One of two upright plates that carry an underwater vehicle's hull, lamp and floats. Positions are (y aft, z up) in mm. Four a year, for sea water.

- Five M8 rods: (0, 250), (0, 107), (199, 226), (468, 226), (565, 250). On the first and fourth, 16 mm washers 10 mm apart clamp it with 1,250 N.
- Two 10 mm saddles at y = 93.25 and 452.75: tenons from z = 160 to 190, 4.8 mm screws at z = 142 and 222.
- M5 screws: lamp (0, 170); cable clamp (370, 195) and (370, 215).
- Three ballast blocks: M6 pairs at z = 106, 20 either side of y = 137, 211 and 285.
- Floats stand at z = 240, y = 11 to 203 and 313 to 529. Ties 4.8 wide pass beneath at y = 47, and every 24 from 83 to 179 and 361 to 505.
- Cables run along its inner face between z = 213 and 229, and are tied to it at y = 306 and 535.
- Clip on the aft edge, y = 483: 3.9 mm screw at z = 164.
- Load: 120 N down.

The washers fix the thickness at 10 mm, so this is a flat plate. I rout it from HDPE sheet, which needs no coating in sea water and floats. The clamped washers bear on a ring from 10.4 to 16 mm, 116 mm2, so 1,250 N gives 11 MPa, which HDPE stands.

The top edge runs at z = 240 as a rail for the floats. It rises into ears at both ends, because two rods lie at z = 250. Notches of 4 mm radius let the ties pass under the slabs.

The mortises are 10.5 mm wide with round ends for the cutter. Their straight part is 30.2 mm long, so the square tenon fits without hand work. Three windows take out material, and the aft one lets the cable tie at y = 306 go round the rail.

The clip's 3 mm pilot is drilled into the edge at mid-thickness. With every other hole going right through, one plate serves both sides.

The part in FreeCAD (millimetres):

```python
"""Hanger, drawn flat: x is the brief's y (aft), y is its z (up), and the thickness runs along z from 0 to 10."""

import math
import FreeCAD as App
import Part
from FreeCAD import Vector

SHEET = 10  # HDPE sheet of plates, hangers and saddles
PLATE_TOP = 266
CHIN_Z = 92
ROD_HOLE = 8.4
LEAD_IN = 1  # chamfer of rod holes and mortises
TOP_Z, UNDER_Z = 250, 226
BOW_ROD = (0, TOP_Z)
CHIN_ROD = (0, 107)
FORE_ROD = (199, UNDER_Z)
AFT_ROD = (468, UNDER_Z)
TAIL_ROD = (565, TOP_Z)
HANGER_RODS = [BOW_ROD, CHIN_ROD, FORE_ROD, AFT_ROD, TAIL_ROD]
SLAB_T = 24
FLOAT_Z = 240  # the slabs stand on the hangers' rails
FORE_STACK_Y, FORE_SLABS, STACK_GAP, AFT_SLABS = 11, 8, 110, 9
FORE_STACK_END = FORE_STACK_Y + FORE_SLABS * SLAB_T
AFT_STACK_Y = FORE_STACK_END + STACK_GAP
SLAB_YS = [FORE_STACK_Y + k * SLAB_T for k in range(FORE_SLABS)] + [AFT_STACK_Y + k * SLAB_T for k in range(AFT_SLABS)]
LONG_TAIL_Y, LOOP_TAIL_Y, FORE_TIE_Y, SHORT_TAIL_Y, AFT_TAIL_Y, LAST_TAIL_Y = SLAB_YS[1] + SLAB_T / 2, *[SLAB_YS[k] for k in (5, 6, 7, 12, 16)]
BENT_TAIL_YS, AFT_TIE_YS = SLAB_YS[3:5], [SLAB_YS[k] for k in (10, 11, 13, 14, 15)]  # a tie on a seam holds both slabs
TIE_YS = sorted(BENT_TAIL_YS + AFT_TIE_YS + [LONG_TAIL_Y, LOOP_TAIL_Y, FORE_TIE_Y, SHORT_TAIL_Y, AFT_TAIL_Y, LAST_TAIL_Y])
GRIP_AT = (370, 205)
GRIP_PITCH = 20
HULL_Y, HULL_Z = 88, 140  # face of the hull's front flange, and height of the hull's axis
TUBE_L = 340
NECK_L = 10.5
COLLAR_L = 4.5
COLLAR_END = NECK_L + COLLAR_L
HULL_END = HULL_Y + 2 * COLLAR_END + TUBE_L
SADDLE_YS = (HULL_Y + NECK_L / 2, HULL_END - NECK_L / 2)  # on the hull's two end flanges
TENON_Z = 35
TENON_H = 30
MORTISE_W = 10.5
SADDLE_SCREW_ZS = (2, 82)
EAR_FRONT, EAR_BACK, RAIL_Z, HANGER_RAIL_Z, HANGER_END = -15, 10, 212, 125, 483
HANGER_OUTLINE = [(EAR_FRONT, PLATE_TOP, 12), (EAR_FRONT, CHIN_Z, 12),
                  (HANGER_END, CHIN_Z, 15), (HANGER_END, RAIL_Z, 20), (580, RAIL_Z, 20), (580, PLATE_TOP, 12), (552, PLATE_TOP, 10), (540, FLOAT_Z, 10),
                  (EAR_BACK, FLOAT_Z, 0), (EAR_BACK, PLATE_TOP, 10)]
HANGER_WINDOWS = [[(16, 170, 10), (46, 170, 10), (46, 222, 10), (16, 222, 10)],
                  [(112, HANGER_RAIL_Z, 20), (205, HANGER_RAIL_Z, 20), (205, RAIL_Z, 20), (112, RAIL_Z, 20)],
                  [(225, HANGER_RAIL_Z, 20), (335, HANGER_RAIL_Z, 20), (335, RAIL_Z, 20), (225, RAIL_Z, 20)]]
NOTCH_R, NOTCH_Z = 4, FLOAT_Z + 1  # the float ties pass under the slabs here
CLIP_SCREW_X = 11
CLIP_PILOT = 3
CLIP_PILOT_L = 15
LAMP_PIVOT = (0, 170)
SURGE_AT = (505, 175)  # (y, z) of a thruster; the clip on the aft edge holds its cable at this height
CLIP_PILOT_AT = (HANGER_END, SURGE_AT[1] - CLIP_SCREW_X, SHEET / 2)
BALLAST_L = 72
BALLAST_PITCH = 40
HANGER_WEIGHTS = [(137 + (BALLAST_L + 2) * k, 106) for k in range(3)]
SIDES = (1, -1)  # the two signs of a pair of holes about its middle


def outline(corners):
    """A flat shape through (u, v, corner radius)."""
    points = [Vector(u, v, 0) for u, v, radius in corners]
    arcs, ends = [], []
    for i, (u, v, radius) in enumerate(corners):
        p = points[i]
        if not radius:
            arcs.append(None)
            ends.append((p, p))
            continue
        back = (points[i - 1] - p).normalize()
        ahead = (points[(i + 1) % len(points)] - p).normalize()
        half = back.getAngle(ahead) / 2
        reach = radius / math.tan(half)
        start, end = p + back * reach, p + ahead * reach
        middle = p + (back + ahead).normalize() * (radius / math.sin(half) - radius)
        arcs.append(Part.Arc(start, middle, end).toShape())
        ends.append((start, end))
    edges = []
    for i, arc in enumerate(arcs):
        edges.append(Part.makeLine(ends[i - 1][1], ends[i][0]))
        if arc:
            edges.append(arc)
    return Part.Face(Part.Wire(edges))


def hole_pattern(holes):
    """Cylinders through the sheet from {diameter: places}."""
    return [Part.makeCylinder(d / 2, SHEET, Vector(x, y, 0)) for d, places in holes.items() for x, y in places]


def at(base, points):
    return [(base[0] + x, base[1] + y) for x, y in points]


def weight_holes(weights):
    return [(y + s * BALLAST_PITCH / 2, z) for y, z in weights for s in SIDES]


SADDLE_SCREWS = [(y, HULL_Z + z) for y in SADDLE_YS for z in SADDLE_SCREW_ZS]
GRIP_SCREWS = at(GRIP_AT, [(0, s * GRIP_PITCH / 2) for s in SIDES])
MORTISES = [(y, HULL_Z + TENON_Z) for y in SADDLE_YS]
HANGER_HOLES = {ROD_HOLE: HANGER_RODS, 6.6: weight_holes(HANGER_WEIGHTS), 5.5: SADDLE_SCREWS + [LAMP_PIVOT] + GRIP_SCREWS}


def mouths(part, places, reach):
    """The edges, on both faces of a sheet, of the openings at these places."""
    return [e for e in part.Edges if e.BoundBox.ZLength < 0.01
            and any(math.dist((e.CenterOfMass.x, e.CenterOfMass.y), place) < reach for place in places)]


def mortises():
    slots = []
    r, h = MORTISE_W / 2, (TENON_H + 0.2) / 2
    for x, y in MORTISES:
        a, b = Vector(x + r, y - h, 0), Vector(x + r, y + h, 0)
        c, d = Vector(x - r, y + h, 0), Vector(x - r, y - h, 0)
        wire = Part.Wire([Part.makeLine(a, b),
                          Part.Arc(b, Vector(x, y + h + r, 0), c).toShape(),
                          Part.makeLine(c, d),
                          Part.Arc(d, Vector(x, y - h - r, 0), a).toShape()])
        slots.append(Part.Face(wire).extrude(Vector(0, 0, SHEET)))
    return slots


def hanger_plate():
    """The hanger's outline with its windows and notches."""
    rim = outline(HANGER_OUTLINE).extrude(Vector(0, 0, SHEET))
    windows = [outline(window).extrude(Vector(0, 0, SHEET)) for window in HANGER_WINDOWS]
    notches = [Part.makeCylinder(NOTCH_R, SHEET, Vector(y, NOTCH_Z, 0)) for y in TIE_YS]
    # half a cylinder, below the rail's top, relieves the corner at the ear
    corner = Vector(EAR_BACK + NOTCH_R, FLOAT_Z, 0)
    relief = Part.makeCylinder(NOTCH_R, SHEET, corner, Vector(0, 0, 1), 180).rotated(corner, Vector(0, 0, 1), 180)
    return rim.cut(windows + notches + [relief])


hanger = hanger_plate()
hanger = hanger.cut(mortises())
hanger = hanger.makeChamfer(LEAD_IN, mouths(hanger, MORTISES, MORTISE_W / 2 + 0.1))
hanger = hanger.cut(hole_pattern(HANGER_HOLES))
hanger = hanger.makeChamfer(LEAD_IN, mouths(hanger, HANGER_RODS, ROD_HOLE / 2 + 0.1))
hanger = hanger.cut(Part.makeCylinder(CLIP_PILOT / 2, CLIP_PILOT_L, Vector(*CLIP_PILOT_AT), Vector(-1, 0, 0)))

result = hanger
Part.show(result)
```
